A small aluminium belt pulley needs something at each end to stop its 20 mm wide toothed belt from wandering off. Taking the pulley's axis and end face as datum, each end offers a plain seat of 31.06 mm diameter and 2 mm length, and the belt's back runs round on a 40.5 mm circle. The pulley only idles, at up to 750 rpm, and the belt is tracked straight, so the side push is light. Eight go into each robot, 3,200 a year.

With so little side push, a plain ring pressed onto the seat is enough and needs no screws. Its 31 mm bore is 0.06 mm smaller than the seat. Made of 6061 like the pulley, it expands with it and keeps its grip in a warm hall.

The outside is 43 mm, which stands 1.25 mm above the belt's back, so the belt can't climb over. At 2 mm thick the ring fills the seat and ends flush with the pulley.

At 3,200 a year I turn and part the rings off from bar. Bore and outside come from one chucking and run true to each other, and no press tool has to be paid for.

The model, in CadQuery:

```python
"""Pulley flange."""

import cadquery as cq

RIM_BORE = 31
RIM_D = 43
RIM_T = 2

result = cq.Workplane("XY").circle(RIM_D / 2).circle(RIM_BORE / 2).extrude(RIM_T)
```
